A camera housing tilts between the arms of a fork, and on the driven side it hangs on this short shaft. Distances run outward from the camera's centre plane. The housing is bored 9 mm from 17 to 21.1 mm and 10 mm from there to 24 mm, with a sealing ring in the wider part. An M3 set screw reaches the bore at 19.3 mm. The fork holds a second sealing ring and a 10 × 15 × 4 bearing at 27.5 to 31.5 mm, whose inner ring is 11.6 mm outside. A worm wheel, bored 8 mm and 4 mm wide, is centred at 36 mm. It must be held by a disc spring so that it slips at 0.5 N·m. The shaft goes in from outside, once the housing hangs in the fork. A jam may load it with 125 N sideways. The number is 200 a year.

Everything has to enter from outside, so the diameters grow outward as far as the collar: 9 mm, then 10 mm, then an 11.5 mm collar. The 10 mm part stops on the housing's shoulder at 21.1 mm. The collar stands 0.05 mm off the bearing, so the camera turns freely, and it is small enough to touch only the inner ring.

A flat lies under the M3 set screw, 4.2 mm from the axis. It passes the 0.5 N·m on the edge of the screw's tip, about 1 mm off centre, at up to 500 N, and keeps the shaft from working out.

Outside the collar an 8 mm seat carries the worm wheel. It ends at 37.8 mm, 0.2 mm inside the wheel's face, so an M4 screw in the tapped end presses the disc spring on the wheel and not on the shaft.

I turn it from 303 stainless, since sewage reaches it between the two seals. At 125 N, 5.5 mm from the bearing's middle, it bends at about 7 MPa.

The part in CadQuery (millimetres):

```python
"""Drive trunnion."""

import cadquery as cq

PITCH = {1.6: 0.35, 2: 0.4, 2.5: 0.45, 3: 0.5, 4: 0.7, 5: 0.8, 6: 1.0, 8: 1.25}  # ISO 261 coarse
SLIP = 0.04
SEAT = 0.01
TIGHT = 0.02  # off the shank, which slides into the housing's bore
CHEEK_BOSS = 31.5
TRUNNION_D = 10
TRUNNION_SHANK = 9
TRUNNION_SHOULDER = 21.1
TRUNNION_FLAT = 4.2
TRUNNION_FLOAT = 0.05
TRUNNION_SCREW_Y = 19.3
TILT_WHEEL_Y = 36
TILT_WHEEL_W = 4
LENS_ROOM = (42, 34, 6.5)


def cylinder(d, z0, z1):
    return cq.Workplane("XY", origin=(0, 0, z0)).circle(d / 2).extrude(z1 - z0)


def trunnion(collar_end, seat, end, lead=0.3):
    """Slides through its bearing up to a shoulder in the lens housing, where a set screw bears on its flat."""
    tip = LENS_ROOM[1] / 2
    shank_d = TRUNNION_SHANK - TIGHT
    bearing_d = TRUNNION_D - SEAT
    bearing_end = CHEEK_BOSS + TRUNNION_FLOAT

    shank = cylinder(shank_d, tip, TRUNNION_SHOULDER).edges("<Z").chamfer(lead)
    bearing = cylinder(bearing_d, TRUNNION_SHOULDER, bearing_end).edges("<Z").chamfer((bearing_d - shank_d) / 5)
    collar = cylinder(11.5, bearing_end, collar_end).edges("<Z or >Z").chamfer(lead)
    wheel_seat = cylinder(seat - SLIP, collar_end, end).edges(">Z").chamfer(lead)
    flat = (
        cq.Workplane("XY")
        .box(10, 40, 3, centered=(False, True, True))
        .translate((TRUNNION_FLAT, 0, TRUNNION_SCREW_Y))
    )
    return shank.union(bearing).union(collar).union(wheel_seat).cut(flat)


def tap(body, size, depth):
    """A blind thread with its tapping hole two pitches deeper."""
    pitch = PITCH[size]
    return body.faces(">Z").workplane().cboreHole(size - pitch, size, depth, depth + 2 * pitch)


end = TILT_WHEEL_Y + TILT_WHEEL_W / 2 - 0.2
part = trunnion(TILT_WHEEL_Y - TILT_WHEEL_W / 2, 8, end)
result = tap(part, 4, 7)
```
